Through an opening in each side of the crusher case, fitters check the gap between apron and rotor. Each opening needs a door that stops flying stone and can't be opened without a spanner.

Datum is the hinge axis, at mid-height between its two hinges. The axis stands 9 off the case wall, and the hinges' welding lugs end 9 from it.

- **Opening:** from 35 to 240 beside the axis, from 185 below to 205 above the datum.
- **Screw:** M16 x 45, into a thread in the 30 thick wall, 220 beside and 215 below.
- **Turning clamp:** pivot 175 beside and 280 above, on a foot of 50 diameter. Its tongue reaches 80 down, with its underside 18 off the wall.
- **Handle:** a bent rod with feet 120 apart, on the outside.

The door swings 125°. One hangs on the left of the machine and one on the right: 80 a year, used outdoors.

A flat plate of S355, 253 x 480 x 18, laser cut with 8 mm corners, does the job.

The hardware sets the thickness. The clamp's tongue lies 18 off the wall, so an 18 plate just fills the space. The clamp's foot bears on the wall, so the tongue only keeps the door from lifting; the M16 screw pulls it against the case. Its middle then lies 9 off the wall, in line with the hinge axis.

The plate laps the opening by 22 to 26 at the sides and 35 at the top. Below it laps 55, because the screw needs solid wall under the opening. The top edge stays 15 clear of the clamp's foot, and the tongue still covers 40 of the door.

One 18 hole takes the M16 screw. It goes 27 into the 30 wall, so its end stays out of the chamber.

The plate has no front or back until the handle is welded on. Turned over, the same cut piece fits the other side. It weighs about 17 kg, which one person can swing.

CAD program (build123d, mm):

```python
"""Gap door."""

import math
from build123d import *

def listed(places):
    return places if isinstance(places, list) else [places]


def pair(places, even="y"):
    """The places, then their images on the other side of the machine, for a piece that is symmetric along its own axis `even`."""
    def image(place):
        plane, flip = Plane(place), lambda v: Vector(v.X, -v.Y, v.Z)
        return Location(Plane(flip(plane.origin), flip(plane.x_dir) * (-1 if even == "x" else 1), flip(plane.z_dir) * (-1 if even == "z" else 1)))
    return listed(places) + [image(place) for place in listed(places)]


def xyz(frame, x=0, y=0, z=0):
    return tuple((frame * Pos(x, y, z)).position)


def xz(frame, x, z):
    return xyz(frame, x, 0, z)[::2]


FREE_M16 = 18
CASE_HALF = 600
CASE_T = 30
CASE_OUT = CASE_HALF + CASE_T
GAP_DOOR_SCREW = (-295, 2000)
HINGE_OFFSET = 9
CASE_DOOR_T = 18
GAP_DOORS = pair(Pos(-75, -CASE_OUT - HINGE_OFFSET, 2215))
GAP_DOOR_OUTLINE = (-262, -HINGE_OFFSET, -240, 240, 8)


def outline(corners, mode=Mode.ADD):
    """A polygon; a corner (u, v, radius) is rounded."""
    edges, stops = [], []
    for before, corner, after in zip(corners[-1:] + corners[:-1], corners, corners[1:] + corners[:1]):
        here = Vector(*corner[:2])
        if len(corner) > 2 and corner[2]:
            back, on = (Vector(*before[:2]) - here).normalized(), (Vector(*after[:2]) - here).normalized()
            half = math.acos(back.dot(on)) / 2
            reach = corner[2] / math.tan(half)
            stops.append((here + back * reach, here + (back + on).normalized() * corner[2] * (1 / math.sin(half) - 1), here + on * reach))
        else:
            stops.append((here,))
    for stop, following in zip(stops, stops[1:] + stops[:1]):
        if len(stop) == 3:
            edges.append(Edge.make_three_point_arc(*stop))
        if (following[0] - stop[-1]).length > 1e-6:
            edges.append(Edge.make_line(stop[-1], following[0]))
    face = Face(Wire(edges))
    add(face if face.normal_at().Z > 0 else -face, mode=mode)


def rect(u0, u1, v0, v1, radius=0, mode=Mode.ADD):
    outline([(u0, v0, radius), (u1, v0, radius), (u1, v1, radius), (u0, v1, radius)], mode)


def discs(diameter, spots=((0, 0),), mode=Mode.ADD):
    with Locations(*spots):
        Circle(diameter / 2, mode=mode)


def holes(diameter, spots=((0, 0),)):
    discs(diameter, spots, Mode.SUBTRACT)


with BuildPart() as part:
    with BuildSketch(Plane.XZ):
        rect(*GAP_DOOR_OUTLINE)
        holes(FREE_M16, [xz(GAP_DOORS[0].inverse(), *GAP_DOOR_SCREW)])
    extrude(amount=CASE_DOOR_T / 2, both=True)

result = part.part
```
